This part is the fixed half of the folding joint between a spraying drone's frame and a rotor arm. Take the middle of the joint face as datum, x out along the arm and z along the fold axis. The frame's seat is at x = -24, with four M8 threads at y ±18, z ±22 and two 5 mm dowels at y ±21. The arm's knuckle, 23 mm across and 43 mm high over its bushes, turns on a 12 mm pin at x 0, y 39. A latch lever with cheeks 24.4 mm apart turns on an 8 mm pin at x -12, y -41. Cables and a hose need a 32 mm way through the middle. The proof load is 710 N m of bending, which can pull the latch pin outward with 13 kN. It works outdoors in spray chemicals; 1,600 are needed a year.

The base must carry 710 N m in a thickness of 24 mm, so I mill it from 7075-T6 and anodise it.

- **Fork:** two cheeks about 12.4 mm thick stand 43.1 mm apart, which leaves the knuckle 0.1 mm of play. The pin's hole is reamed right through before the fork is opened, so both cheeks stay in line.
- **Latch lug:** it is 24 mm high, to go between the lever's cheeks. With 13 kN acting 10 mm from its root, the 24 x 24 mm section sees 13,000 x 10 / 2,304 = 56 MPa.
- **Screws:** their heads are sunk 8.5 mm, so that they lie below the joint face. At the proof load the lower screws take 6 to 7 kN each.
- **Dowel holes:** they set the arm's roll, which the clearance holes of the screws would leave loose.
- **Cable way:** 32 mm, with a small chamfer at the joint face for its rubber bush.

The part in CadQuery (millimetres):

```python
"""Hinge base."""

import math
import cadquery as cq

CLEAR = {2.5: 2.9, 3: 3.4, 4: 4.5, 5: 5.5, 6: 6.6, 8: 9}
LEAD_IN = 0.5
BASE_T, BASE_H, BASE_SIDE, BASE_FORK = 24, 68, 31, 26.4
BASE_SCREWS, BASE_SINK = [(y, z) for y in (-18, 18) for z in (-22, 22)], 8.5
BASE_DOWEL, BASE_DOWEL_Y = 5, 21  # two dowels set the roll of the arm
WAY_D = 32
PIN_Y = 39
PIN_D = 12
KNUCKLE_R = 11.5
FORK_GAP = 43.1
LATCH_Y = -41
LEVER_X = -12
LATCH_PIN_D = 8
RIB_H = 24
RIB_Y = -50


def sin(angle):
    return math.sin(math.radians(angle))


def cos(angle):
    return math.cos(math.radians(angle))


def tan(angle):
    return math.tan(math.radians(angle))


KNUCKLE_FLAT = KNUCKLE_R * tan(22.5)

near = PIN_Y - KNUCKLE_R
base = cq.Workplane("XY", origin=(-BASE_T, -BASE_SIDE, 0)).box(
    BASE_T, near + BASE_SIDE, BASE_H, centered=(False, False, True)
)

# fork for the hinge pin
knuckle = cq.Workplane("XY").center(0, PIN_Y).circle(KNUCKLE_R).extrude(BASE_H / 2, both=True)
cheek = (
    cq.Workplane("XY")
    .polyline([
        (-BASE_T, near),
        (KNUCKLE_FLAT, near),
        (KNUCKLE_R * sin(45), PIN_Y - KNUCKLE_R * cos(45)),
        (-KNUCKLE_R * sin(30), PIN_Y + KNUCKLE_R * cos(30)),
        (-BASE_T, PIN_Y - 1),
    ])
    .close()
    .extrude(BASE_H / 2, both=True)
)
gap = cq.Workplane("XY", origin=(0, BASE_FORK, 0)).box(
    2 * BASE_T, 2 * PIN_Y - BASE_FORK, FORK_GAP, centered=(True, False, True)
)

# carries the latch lever
lug = (
    cq.Workplane("XY", origin=(-BASE_T, RIB_Y, 0))
    .box(BASE_T, -BASE_SIDE - RIB_Y, RIB_H, centered=(False, False, True))
    .edges("|Z and <Y")
    .fillet(9)
)

base = base.union(knuckle.union(cheek)).cut(gap).union(lug)

# hinge pin and latch pin
base = (
    base.copyWorkplane(cq.Workplane("XY", origin=(0, 0, BASE_H / 2)))
    .pushPoints([(0, PIN_Y)])
    .hole(PIN_D)
    .pushPoints([(LEVER_X, LATCH_Y)])
    .hole(LATCH_PIN_D)
)
base = (
    base.faces("<Z or >Z")
    .edges(cq.selectors.RadiusNthSelector(0))
    .chamfer(LEAD_IN)
)

# way, dowels and screws, from the face at x = 0
result = (
    base.copyWorkplane(cq.Workplane("YZ"))
    .pushPoints([(0, 0)])
    .cskHole(WAY_D, WAY_D + 2 * LEAD_IN, 90)
    .pushPoints([(-BASE_DOWEL_Y, 0), (BASE_DOWEL_Y, 0)])
    .hole(BASE_DOWEL + 0.1)
    .pushPoints(BASE_SCREWS)
    .cboreHole(CLEAR[8], 14, BASE_SINK)
)
```
